At the shoulder of a bomb disposal robot, the arm bolts to a slewing bearing, and a drive tube for the elbow runs through the middle. Design the ring between bearing and arm. Ten a year.

Distances run along the axis from the bearing's face towards the arm:
- Bearing inner ring: bore 90, from -25 to 0. It has twelve M8 threads on a 112 mm circle, the first at 15°, and four 10 mm reamed holes at 0, 90, 180 and 270°.
- Arm plate: bore 90, from 5 to 17, with matching holes.
- The tube's needle bearing: 80 outside and 25 wide, its outer end flush at 17.
- A turning sleeve, 72 across as far as -11, then 62 across up to the needle bearing at -8.

The needle bearing presses with up to 38 kN. Up to 1,660 Nm crosses the joint.

One turned part centres three things on a single axis. A spigot of 89.94 mm enters the slewing bearing by 14 mm, and another fills the arm plate's 12 mm. Between them a flange 134 mm across and 5 mm thick sets the gap.

Inside, a 79.98 mm seat takes the needle bearing with a light press. It ends at a lip bored 73 mm, which stops the bearing's outer ring and clears the sleeve by 0.5 mm all round.

Only 5 mm of wall is left between seat and spigot, so I choose C45 over aluminium. The 38 kN spreads over 80 × 25 mm, or 19 MPa.

Twelve 9 mm holes pass the screws. Four reamed holes pass 10 mm dowels that run through into the arm. They carry the torque: 1,660 / (4 × 0.056) = 7.4 kN each, or 94 MPa of shear.

The part in CadQuery (millimetres):

```python
"""Root ring."""

import cadquery as cq

EDGE = 0.5  # lead-in chamfer
TIGHT = 0.02
PLAY = 0.06  # of a spigot in its bore
REGISTER = 2
TORQUE_DOWEL = 10
CLEAR = {8: 9}  # ISO 273 clearance holes
BEARINGS = {"NA4911": (55, 80, 25)}
ROLLER_RINGS = {  # bore, outside, width, rollers' circle, roller, holes, inner circle, outer circle, thread, counterbore and its depth
    "Shoulder": (90, 210, 25, 147.5, 10, 12, 112, 187, 8, 14, 8.6),
}
CASE_LEFT = 12
LEFT_WALL_T = 20
TURRET_LEFT = CASE_LEFT + LEFT_WALL_T
SHOULDER_Y = TURRET_LEFT - REGISTER
WHEEL_FLANGE_D = 134
LOWER_Y = 60
LOWER_PLATE_T = 12
NEEDLE_SHOULDER = 73


def bearing_seat(number):
    _, outside, width = BEARINGS[number]
    return outside - TIGHT, width


def ring_spacer(ring, d, length, below, above):
    """It stands on the inner ring of a crossed roller bearing, with a pilot at each end."""
    pilot, m = ROLLER_RINGS[ring][0] - PLAY, ROLLER_RINGS[ring][8]
    count, inner_circle = ROLLER_RINGS[ring][5:7]
    flange = (
        cq.Workplane("XY")
        .circle(d / 2)
        .extrude(length)
        .edges("%CIRCLE")
        .chamfer(EDGE)
        # The screw holes of a crossed roller ring.
        .faces(">Z")
        .workplane()
        .polarArray(inner_circle / 2, 180 / count, 360, count)
        .hole(CLEAR[m])
        # The four dowel holes, between the screws of the bearing's inner ring.
        .faces(">Z")
        .workplane()
        .polarArray(inner_circle / 2, 0, 360, 4)
        .hole(TORQUE_DOWEL + TIGHT)
    )
    return (
        cq.Workplane("XY", origin=(0, 0, -below))
        .circle(pilot / 2)
        .extrude(below + length + above)
        .edges("%CIRCLE")
        .chamfer(EDGE)
        .union(flange)
    )


def needle_housing(length, below, above):
    seat_d, seat_depth = bearing_seat("NA4911")
    return (
        ring_spacer("Shoulder", WHEEL_FLANGE_D, length, below, above)
        .faces(">Z")
        .workplane()
        .cboreHole(NEEDLE_SHOULDER, seat_d, seat_depth)
        # both ends of the bearing's shoulder, then the mouth of its seat
        .edges("%CIRCLE")
        .filter(lambda e: abs(e.radius() - NEEDLE_SHOULDER / 2) < 1e-3)
        .chamfer(EDGE)
        .faces(">Z")
        .edges("%CIRCLE")
        .filter(lambda e: abs(e.radius() - seat_d / 2) < 1e-3)
        .chamfer(EDGE)
    )


length = LOWER_Y - SHOULDER_Y - ROLLER_RINGS["Shoulder"][2]

result = needle_housing(length, 14, LOWER_PLATE_T)
```
